A diving model submersible carries a small working floodlight on its foredeck. It should read as a round deep-sea lamp with a grab handle on each side.

- Deck: an upright 5.2 mm hole through about 7 mm of material, on the centre line. The lamp stands in it.
- Light: one bought LED, shining level and forward. Its dome is 5 mm across, its flange 5.8 mm across and 1 mm thick, and it reaches 8.6 mm forward from the flange's back. Behind the flange is a potted boot, 4.6 mm across and 6 mm long.
- Two 0.7 mm wires come out of the boot's end and must reach the space under the deck unseen.
- Fresh or chlorinated water to 3 m; the lamp may flood.
- No load beyond handling.
- 12 a year.

The body has a cross passage for wires and two thin ring handles, and only a dozen are needed, so I print it in resin and paint it. The barrel is 15 mm across and 18 mm long, rounded at the back. From the front, a 6 mm seat 7 mm deep takes the LED's flange, and the dome stands 1.6 mm out of the face. A 5 mm bore goes on behind it for the boot and leaves 3 mm at its end, where the wires fold back. A slot under the boot leads them to the stem.

The stem is 5 mm, with 0.1 mm of room all round in the deck hole for adhesive. Its 2.5 mm bore passes both wires and leaves a 1.25 mm wall. A 9 mm foot above the stem lifts the barrel off the deck. The handles are rings of 1.8 mm section, sunk into the barrel's sides so that each is held at two places.

CAD program (OpenSCAD, mm):

```openscad
// Deck lamp.

$fn = 96;
eps = 0.01;

LED_BOOT_D = 4.6;
LAMP_SEAT_D = 5.9;

lamp_d = 15;
back = -8;
front = 10;
back_fillet = 5;
front_chamfer = 1;


module body() {
    r = lamp_d / 2;
    rotate([0, 90, 0])
        rotate_extrude()
            polygon(concat(
                [[0, back]],
                [for (a = [-90:3.75:0])
                    [r - back_fillet + back_fillet * cos(a),
                     back + back_fillet + back_fillet * sin(a)]],
                [[r, front - front_chamfer],
                 [r - front_chamfer, front],
                 [0, front]]
            ));
}

module stem() {
    translate([0, 0, -9]) cylinder(d = 9, h = 4);
    translate([0, 0, -17]) cylinder(d = 5, h = 12);
}

module handle() {
    rotate_extrude()
        translate([5, 0]) circle(0.9);
}

// A bore going aft from the front face.
module front_hole(d, depth) {
    translate([front - depth, 0, 0])
        rotate([0, 90, 0])
            cylinder(d = d, h = depth + eps);
}

difference() {
    union() {
        body();
        stem();
        for (y = [-11, 11])
            translate([1, y, 0]) handle();  // its two handles
    }
    front_hole(LAMP_SEAT_D + 0.1, 7);
    front_hole(LED_BOOT_D + 0.4, 16);
    translate([0, 0, -20]) cylinder(d = 2.5, h = 20);
    translate([-6, -1.2, -5]) cube([6, 2.4, 5]);  // the leads are folded back along the boot to the stem
}
```
